Please design the cover for the two service windows in a painting robot's foot. A gearmotor leaves through each window perhaps once in years; otherwise the foot holds clean air at 5 mbar and must stay shut against paint mist.

Heights are from the floor, x from the window's middle. The window is 220 wide and runs from 58 up to 260, where the edge of a 20 mm top plate begins. Wall and plate edge are flush. M5 threads wait at x ±40 and ±120 on heights 51 and 270, and at x ±120 on height 161. At one window a 6 mm setting pin enters the plate edge at x 0, height 272, and must go in with the cover on. Stay within 150 of the window's middle and between heights 40 and 280. We need 100 a year, all alike.

Air at 5 mbar on a 220 × 202 window pushes with only 500 Pa × 0.044 m² = 22 N, so the job is sealing, and flatness matters more than strength. I use a flat 4 mm S235 plate, laser-cut, tumbled and painted.

It measures 260 × 234 with 8 mm corners and spans heights 44 to 278. That laps the wall by 20 mm at the sides and 14 mm below, and the top plate's edge by 18 mm. Ten 5.5 mm holes take the M5 screws, no more than 110 mm apart, so the edge is pressed down all round. Paint on paint would still leak between them, so the lid lies on a bead of liquid gasket, which runs round the window, below the notch, and round each screw hole. It is laid afresh whenever the lid has been off.

An 8 mm wide notch in the top edge lets the 6 mm pin in. It ends at height 268, so 8 mm of the lid still bears on the plate under it. Both lids have the notch, and either fits either window.

The part in OpenSCAD (millimetres):

```openscad
// Service lid.

$fn = 96;

CLEAR_5 = 5.5;

FOOT_TOP = 280;
TOP_T = 20;
TOP_Z = FOOT_TOP - TOP_T;
PANEL_T = 4;
SERVICE_LID = [260, 234, 161];  // width, height, level
SERVICE_SCREWS = [
    for (z = [TOP_Z + TOP_T / 2, 51], x = [-120, -40, 40, 120]) [x, z],
    [-120, 161],
    [120, 161]
];
TONGUE_Z = 265;
TONGUE_SCREW = 7;

module oblong(w, h, r, x = 0, y = 0) {
    translate([x, y])
        offset(r)
            square([w - 2 * r, h - 2 * r], center = true);
}

module slot(a, b, width) {
    hull()
        for (p = [a, b])
            translate(p)
                circle(d = width);
}

module holes(points, d) {
    for (p = points)
        translate(p)
            circle(d = d);
}

width = SERVICE_LID[0];
height = SERVICE_LID[1];
level = SERVICE_LID[2];

linear_extrude(PANEL_T)
    difference() {
        oblong(width, height, 8, 0, level);
        slot([0, TONGUE_Z + TONGUE_SCREW], [0, FOOT_TOP + 10], 8);  // for the 6 mm setting pin
        holes(SERVICE_SCREWS, CLEAR_5);
    }
```
